A mop unit hangs under a carriage and is lifted by a screw. This part closes the water channel in the mop hood's roof, and the hood hangs by it. Datum: the lift screw's axis on top of the hood's roof; x right, y forward, z up.

- Channel: 3 mm wide, at y 8.5, from x -116.5 to 118.5. Water enters through a 4 mm stem at x 70.
- Roof: two 3.1 mm holes for pegs at x ±100, y 0, and a cup 7.4 mm square and 3.1 deep round the lift screw, whose tip stands at z -2.4 when the mop is raised.
- Belt motor: 20 mm across, lies over the roof from its left end to x -79.5, with its underside at z 2.95.
- Lift: M4 screw with a 7 mm square nut, 2.2 thick. Raised, the nut's top is at z 15.8. The hood must be free to rise off the nut, but not turn it.
- Guides: two 4 mm stainless steel pins at x ±34, y 0, knurled over their lowest 6.5 mm, which slide in the carriage.
- Two springs, 5.2 mm inside, press at x ±20, y 0.
- Carriage: underside at z 9 when raised, with a pocket 14.4 by 10.8 mm round the screw, up to z 18.8. The heads of the lift motor's two screws hang from the pocket's roof at x ±4.5, down to z 17.5.

A drop in the carton puts 300 N on the nut. Always wet. 200,000 a year.

The channel must not leak and the hood must not come off, so the cover is ABS and is welded to the roof. It is a 2 mm strip of 240 by 21.5 mm, and two pegs place it for the weld. An ultrasonic weld between flat faces neither seals nor holds surely, so the underside has pointed ridges to melt, 0.5 mm high and 1 mm wide, in closed loops round the channel and round the cage's opening. Between channel and cage the two loops share one ridge. At 300 N the 44 mm of ridge round the opening, melted 1 mm wide, sees about 300/44 = 7 MPa.

The nut sits in a square cage, 10.2 mm outside and 7.5 inside, which keeps it from turning. It pulls up under the cage's 1.5 mm roof, yet can run on down when the mop rests on the floor. At 300 N the cage's walls see about 300/45 = 7 MPa. The cage fits the carriage's pocket with 0.3 mm to spare at its tighter sides. Its top, at z 17.3, stays 0.2 mm under the motor's screw heads, so the roof can't grow thicker upward.

Posts at x ±34 grip the guide pins' knurls over 6.5 mm. Their tops are also the upper stop, at z 9. Two ribs tie posts and cage together, so the lift's pull spreads along the strip. Short hollow studs centre the springs.

Every feature stands along z, so the mould is plain open and shut.

The model, in CadQuery:

```python
"""Gallery cover. The hood hangs on the lift's nut by the roof of a square cage, and is free to rise off it.
The brief's datum lies at (0, -80, 39) here; the axes point the same way."""

import math
import cadquery as cq

DRAFT = 0.5
WALL = 2
mop_y = -80
hood_top = 39
nozzle_y = -71.5
cover_peg_x = 100
elbow_x = 70
carriage_z = 48
guide_x = 34
cage_top = 56.3
nut_z = 54.8
float_spring_x = 20


def turned(*profile):
    """The (r, z) profile revolved about z."""
    return cq.Workplane("XZ").polyline(profile).close().revolve(360, (0, 0), (0, 1))


def post(d, z0, z1):
    tip = d / 2 - abs(z1 - z0) * math.tan(math.radians(DRAFT))
    return turned((0, z0), (d / 2, z0), (tip, z1), (0, z1))


def press_hole(d, z0, z1):
    """The seat of a knurled or grooved pin of diameter d: from its mouth at z0 it narrows to 0.05 under."""
    way = math.copysign(1, z1 - z0)
    return turned((0, z0), (d / 2 + 0.3, z0), (d / 2 + 0.025, z0 + 0.3 * way), (d / 2 - 0.025, z0 + 5.6 * way), (d / 2 - 0.025, z1), (0, z1))


def pair(solid, x):
    """The solid at x and at -x, on the mop's line."""
    return solid.translate((x, mop_y, 0)).union(solid.translate((-x, mop_y, 0)))


def grown(bounds, by):
    return bounds[0] - by, bounds[1] + by, bounds[2] - by, bounds[3] + by


def sloped(bounds, depth, slope):
    """A block hanging from hood_top, full size there and narrowing downwards by the slope."""
    x0, x1, y0, y1 = bounds
    narrowing = 2 * depth * math.tan(math.radians(slope))
    return (
        cq.Workplane("XY", origin=((x0 + x1) / 2, (y0 + y1) / 2, hood_top))
        .rect(x1 - x0, y1 - y0)
        .workplane(offset=-depth)
        .rect(x1 - x0 - narrowing, y1 - y0 - narrowing)
        .loft(combine=True)
    )


guide_d = 4

# Ridges that melt in the weld, drawn as moulded: 1 wide at the foot, 0.1 at the tip. The loops are given by their middle lines, and share the side between channel and cage
ridge_h, ridge_slope = 0.5, 42
channel_loop = (-117.75, 119.75, nozzle_y - 2.75, nozzle_y + 2.75)
cage_loop = (-5.5, 5.5, mop_y - 5.5, nozzle_y - 2.75)
ridges = (
    sloped(grown(channel_loop, ridge_h), ridge_h, ridge_slope)
    .union(sloped(grown((*cage_loop[:3], nozzle_y), ridge_h), ridge_h, ridge_slope))
    .cut(sloped(grown(channel_loop, -ridge_h), 1, -ridge_slope))
    .cut(sloped(grown(cage_loop, -ridge_h), 1, -ridge_slope))
)

top = hood_top + WALL
hood = (
    cq.Workplane("XY", origin=(1, (mop_y - 7 + nozzle_y + 6) / 2, hood_top))
    .rect(240, nozzle_y - mop_y + 13)
    .extrude(WALL)
    .edges("|Z")
    .fillet(2)
)
cage = (
    cq.Workplane("XY", origin=(0, mop_y, top - 1))
    .placeSketch(cq.Sketch().rect(10.2, 10.2).vertices().fillet(1))
    .extrude(cage_top - top + 1, taper=DRAFT)
)
beams = (
    cq.Workplane("XY", origin=(0, mop_y, top - 1))
    .pushPoints([(0, -3.9), (0, 3.9)])
    .rect(2 * guide_x, 1.3)
    .extrude(carriage_z - 0.6 - top + 1, taper=DRAFT)
)
nut_pocket = (
    cq.Workplane("XY", origin=(0, mop_y, hood_top - 1))
    .rect(7.5, 7.5)
    .extrude(nut_z - hood_top + 1, taper=DRAFT)
)
screw_hole = cq.Workplane("XY", origin=(0, mop_y, nut_z - 1)).circle(4.6 / 2).extrude(cage_top - nut_z + 2)
spring_holes = (
    cq.Workplane("XY", origin=(0, mop_y, top))
    .pushPoints([(-float_spring_x, 0), (float_spring_x, 0)])
    .circle(2 / 2)
    .extrude(5)
)
elbow_hole = cq.Workplane("XY", origin=(elbow_x, nozzle_y, 30)).circle(4.1 / 2).extrude(15)

result = (
    hood.union(ridges)
    .union(pair(post(8.5, top - 1, carriage_z), guide_x))
    .union(cage)
    .union(pair(post(3, top - 1, hood_top - 1.8), cover_peg_x))
    .union(beams)
    .union(pair(post(4.4, top - 1, top + 4), float_spring_x))
    .cut(pair(press_hole(guide_d, carriage_z, top), guide_x))
    .cut(nut_pocket)
    .cut(screw_hole)
    .cut(spring_holes)
    .cut(elbow_hole)
)
```
